The place where an animatronic figure is unplugged for service. Its boards must face the rear door.

- It hangs on the rear face of a plywood beam, 18 thick. Zero is the beam's lower edge.
- Room: up to 56 above zero, where a ledge lies.
- It carries a servo board of 170 x 80 (holes on 160 x 70), a controller of 96 x 40 (holes 88 apart) and a coupler strip with lugs 34 apart. All take 2.9 mm tapping screws.
- Ten servo leads and three lamp leads start at the boards and must pass forward to the figure, under the beam.
- Pulling a plug: up to 50 N toward the door, 110 below zero.
- Warm, dry air. One a year.

Everything here is screwed to a flat face, so I take 12 mm plywood, 240 x 270, routed and drilled in one set-up. It reaches 50 above the beam's lower edge and 220 below.

The leads need a way through. A slot of 210 x 18 lies 40 below the beam and above all the sockets, so each lead goes up from its plug and straight forward. It leaves 15 of wood at each side.

Two countersunk holes for 4 mm screws, 160 apart, lie 25 above the beam's edge. A 50 N pull on a plug pries the panel about its top edge: 50 x 160 / 25 = 320 N, or 160 on each screw. With 13 mm of thread in the beam I expect a screw to hold several times that.

The boards' eight pilots are 2 mm and go right through, which spares a depth setting.

The model, in CadQuery:

```python
"""Servo panel, seen from the door. y = 0 is its middle, 85 below the beam's lower edge; its back lies on z = 0, against the beam."""

import math
import cadquery as cq

PLY = 12
MODULES = {"mains block": (50, 22), "relay": (72, 36), "amplifier": (62, 46), "player": (48, 30), "servo controller": (96, 40), "servo fuse": (54, 20)}
SERVO_PANEL = (240, 270)
SERVO_PANEL_SCREWS = [(-80, 110), (80, 110)]
CONTROLLER_AT, SERVO_PCB_AT, PANEL_COUPLER_AT, LEAD_SLOT = (-15, -105), (-15, -35), (98, -35), (210, 18, 45)  # on that panel; slot: length, width, height
SERVO_PCB_HOLES = (160, 70)
COUPLER_SCREWS = 34
SIDES = (-1, 1)


def grid(w, h):
    return [(x * w / 2, y * h / 2) for x in SIDES for y in SIDES]


def circle_of(d, count, start=0):
    return [(d / 2 * math.cos(a), d / 2 * math.sin(a)) for a in (math.radians(start + 360 * k / count) for k in range(count))]


def module_holes(name):
    return [(s * (MODULES[name][0] / 2 - 4), 0) for s in SIDES]


CONTROLLER_SCREWS = [(CONTROLLER_AT[0] + x, CONTROLLER_AT[1] + y) for x, y in module_holes("servo controller")]
SERVO_PCB_SCREWS = [(SERVO_PCB_AT[0] + x, SERVO_PCB_AT[1] + y) for x, y in grid(*SERVO_PCB_HOLES)]
PANEL_COUPLER_SCREWS = [(PANEL_COUPLER_AT[0] + x, PANEL_COUPLER_AT[1] + y) for x, y in circle_of(COUPLER_SCREWS, 2, 90)]

panel = (
    cq.Workplane("XY")
    .rect(*SERVO_PANEL)
    .moveTo(0, LEAD_SLOT[2])
    .slot2D(*LEAD_SLOT[:2])
    .extrude(PLY)
)

# Countersunk clearance holes for wood screws of diameter 4
panel = (
    panel.faces(">Z")
    .workplane(origin=(0, 0, PLY))
    .pushPoints(SERVO_PANEL_SCREWS)
    .cskHole(4 + 0.5, 2 * 4, 90)
)

panel = (
    panel.faces(">Z")
    .workplane(origin=(0, 0, PLY))
    .pushPoints(CONTROLLER_SCREWS + SERVO_PCB_SCREWS + PANEL_COUPLER_SCREWS)
    .hole(2)
)

result = panel
```
